The front end's face is still open up to 1583 mm over the floor, across its whole width of 2060 mm. Below lie the load ports, up to 1378 mm, and a panel on either side of them, up to 1380 mm. Close this strip and both corners beside it. At the left the side wall begins 55 mm behind the front face; at the right a door begins 57 mm behind it.

Across is measured from the left side, seen from the front:

- 21.5 and 2018 mm: frame posts with M5 threads at height 1430
- between the posts: two frame rails of square tube, flush with them; one ends at height 1384, the other runs from 1562 to 1602 and has 5 mm walls
- 21.5 mm: a signal tower, screwed through the strip into the post with M5 at heights 1483 and 1547; its 9.6 mm cable stub passes at 1515
- 452 mm, height 1452: a snap-in lamp for a 22.3 mm hole, whose catches grip 1.5 mm behind its collar

The post carries the tower, so the strip bears little but itself. It stands in a clean room and gets wiped down. Number needed: 20 a year.

One strip of DC01 sheet covers the front and turns both corners, so there is no seam at the corners. It is 199 mm high, which leaves a 2 mm gap above and below, and 4 mm over the ports.

At each end 53 mm is folded back. That leaves 2 mm to the side wall at the left and 4 mm to the door at the right, which has to move.

The sheet is 1.5 mm thick, which is what the lamp's catches grip. All holes are laser-cut in the flat, before the two bends, so at 20 a year no tool has to be made.

One 5.5 mm hole at each post takes an M5 screw. Two more let the tower's screws through to the post, and these clamp the strip between tower and post. Between them a 10 mm hole passes the cable stub.

Three more 5.5 mm holes at height 1574, at 521, 1020 and 1519 mm across, take M5 screws into the upper rail. With the posts' screws alone, nothing would hold the strip over the 1996.5 mm between them: 0.5 mm of play in their holes would let its middle stand up to 19 mm off the frame, where a cloth can catch it. The lower rail reaches only 2 mm up behind the strip, too little for a screw.

Between two neighbouring screws, 499 mm apart, the same play could still shut in a bow of up to 10 mm. So the strip is pressed flat against the frame and screwed on from the middle outward. The upper rail's designer is asked for three M5 threads in its front wall, at the same places across and 12 mm over its lower edge.

After bending, the strip is powder coated on all sides, cut edges included, except round the lamp's hole. Two coats of about 0.07 mm would make the sheet 1.64 mm thick there, too much for the catches. So the hole is masked, with a 38 mm circle round it in front, where the lamp's 36 mm collar has to lie on bare steel, and a 30 mm circle behind. Once the lamp is in, the bare steel that still shows on either face is touched up with a brush.

CAD program (build123d, mm):

```python
"""Front band.

z is the height over the floor. y = 0 is the middle of the front, 1030 from its left side, and +y points to the left as seen from the front.
The front face lies on x = -1265, and +x points into the machine.
"""

import math
from functools import cache
from build123d import *

SHEET, BEND_R = 1.5, 2.5  # panels; the least inside radius of a bend
TUBE = 40
SKIN = 22  # from a panel's face to the frame
CLEAR = {3: 3.4, 4: 4.5, 5: 5.5, 6: 6.6, 8: 9, 10: 11, 12: 13.5}  # clearance holes
BUTTON_HOLE = 22.3
POST_IN = SKIN + TUBE / 2  # from a face to the posts' middle
FRONT_X0 = -1265
FRONT_Y = 1030
FRONT_Z0 = 65
FRONT_H = 2235
KNOCK_OUT = (70, 110)  # the blank cover to the right of the ports
FRONT_SPLIT, FRONT_WRAP = 1582, 53  # the fan housing's seam; how far the front panels turn the corners
FRONT_POST_Y = (POST_IN - FRONT_Y, FRONT_Y - SHEET - TUBE / 2)
FRONT_SCREW_Z = (200, 1320, 1430, 1650, 2170)
BAND_SCREWS = [(y, 1574) for y in (509, 10, -489)]  # y, z; into the upper rail, which is flat from 1568 up
PORT_PITCH = 505
PORT_MID = -122
PORT_W = 470
PORT_H = 1378
PORT_Y = [PORT_MID + k * PORT_PITCH for k in (-1, 0, 1)]
PORT_SEAM = 637
FRONT_STOP, FRONT_LAMP = (835, 1186), (578, 1452)  # y, z
CONSOLE_Z = (848, 1210)
FRONT_TOWER_Z = 1515
CONSOLE_FEED = (965, 1185)
LEAD_HOLE = 10
ADD = Mode.ADD
CUT = Mode.SUBTRACT
ACROSS = {"X": Plane.YZ, "Y": Plane.XZ, "Z": Plane.XY}  # sketches are drawn in (y, z), (x, z) and (x, y)


def push(sketch, start, end, axis="Z", mode=ADD):
    """Extrudes a flat sketch from start to end along an axis."""
    sense = -1 if axis == "Y" else 1
    plane = ACROSS[axis].offset(sense * start)
    extrude([plane * face for face in sketch.faces()], amount=sense * (end - start), dir=plane.z_dir, mode=mode)


def boss(d, start, end, at=((0, 0),), axis="Z", mode=ADD):
    with BuildSketch(mode=Mode.PRIVATE) as circles:
        with Locations(*at):
            Circle(d / 2)
    push(circles.sketch, start, end, axis, mode)


def bore(d, start, end, at=((0, 0),), axis="Z"):
    if at:
        boss(d, start, end, at, axis, CUT)


def pad(w, h, r, start, end, at=((0, 0),), axis="Z", mode=ADD):
    with BuildSketch(mode=Mode.PRIVATE) as outlines:
        with Locations(*at):
            RectangleRounded(w, h, r) if r else Rectangle(w, h)
    push(outlines.sketch, start, end, axis, mode)


def pocket(w, h, r, start, end, at=((0, 0),), axis="Z"):
    if at:
        pad(w, h, r, start, end, at, axis, CUT)


def folded(outside, start, end, axis, t=SHEET):
    """Bent sheet. Its section lies to the left of the line 'outside'."""
    corners, radius = [Vector(*p) for p in outside], max(t, BEND_R)
    ways = [(b - a).normalized() for a, b in zip(corners, corners[1:])]
    lefts = [Vector(-w.Y, w.X) for w in ways]
    edges, ends = [], []
    for depth in (0, t):
        here = first = corners[0] + lefts[0] * depth
        for k, corner in enumerate(corners[1:-1]):
            turn = math.atan2(ways[k].cross(ways[k + 1]).Z, ways[k].dot(ways[k + 1]))
            reach = radius + t if turn > 0 else -radius
            centre = corner - ways[k] * (reach * math.tan(turn / 2)) + lefts[k] * reach
            arc = [centre + n * (depth - reach) for n in (lefts[k], (lefts[k] + lefts[k + 1]).normalized(), lefts[k + 1])]
            edges += [Edge.make_line(here, arc[0]), Edge.make_three_point_arc(*arc)]
            here = arc[2]
        last = corners[-1] + lefts[-1] * depth
        edges.append(Edge.make_line(here, last))
        ends.append((first, last))
    edges += [Edge.make_line(a, b) for a, b in zip(*ends)]
    push(Face(Wire.combine(edges)[0]), start, end, axis)


def front_panel(z0, z1, y0=None, y1=None, holes=(), leads=(), strut=None, rail=(), air_slot=None, knock_out=None):
    """A front panel; an edge that isn't given turns the corner."""
    back = FRONT_X0 + FRONT_WRAP
    left = [(back, FRONT_Y), (FRONT_X0, FRONT_Y)] if y1 is None else [(FRONT_X0, y1)]
    right = [(FRONT_X0, -FRONT_Y), (back, -FRONT_Y)] if y0 is None else [(FRONT_X0, y0)]
    with BuildPart() as panel:
        folded(left + right, z0, z1, "Z")
        brackets = [(FRONT_POST_Y[1], z + k) for z in (*CONSOLE_Z, FRONT_TOWER_Z) for k in (-32, 32) if y1 is None and z0 < z < z1]
        bore(CLEAR[5], FRONT_X0, FRONT_X0 + SHEET, front_screws(z0, z1, y0, y1, strut, rail) + brackets, "X")
        bore(BUTTON_HOLE, FRONT_X0, FRONT_X0 + SHEET, holes, "X")
        bore(LEAD_HOLE, FRONT_X0, FRONT_X0 + SHEET, leads, "X")
        if air_slot:
            pocket(10, 70, 3, FRONT_X0, FRONT_X0 + SHEET, [air_slot], "X")
        if knock_out:  # a blank cover on two tabs
            w, high = KNOCK_OUT
            pocket(w, high, 6, FRONT_X0, FRONT_X0 + SHEET, [knock_out], "X")
            pad(w - 4, high - 4, 4, FRONT_X0, FRONT_X0 + SHEET, [knock_out], "X")
            pad(4, high + 2, 0, FRONT_X0, FRONT_X0 + SHEET, [knock_out], "X")
    return panel.part


def front_screws(z0, z1, y0=None, y1=None, strut=None, rail=(), **_):
    posts = [y for y, edge in zip(FRONT_POST_Y, (y0, y1)) if edge is None]
    return [(y, z) for y in posts for z in FRONT_SCREW_Z if z0 < z < z1] + ([(strut, PORT_SEAM)] if strut else []) + [*rail]


STRUT_Y = [PORT_MID + (k - 1.5) * PORT_PITCH for k in range(4)]
FRONT_PANELS = {
    "Front upper panel": dict(z0=FRONT_SPLIT + 1, z1=FRONT_H),
    "Front band": dict(z0=PORT_H + 4, z1=FRONT_SPLIT - 1, holes=[FRONT_LAMP], leads=[(FRONT_POST_Y[1], FRONT_TOWER_Z)], rail=BAND_SCREWS),
    "Front left panel": dict(z0=FRONT_Z0, z1=PORT_H + 2, y0=PORT_Y[2] + PORT_W / 2 + 3, strut=STRUT_Y[3], holes=[FRONT_STOP], leads=[CONSOLE_FEED],
                             air_slot=(945, 185)),
    "Front right panel": dict(z0=FRONT_Z0, z1=PORT_H + 2, y1=PORT_Y[0] - PORT_W / 2 - 3, strut=STRUT_Y[0], knock_out=(-975, 720)),
}


@cache
def make_front_band():
    return front_panel(**FRONT_PANELS["Front band"])


result = make_front_band()
```
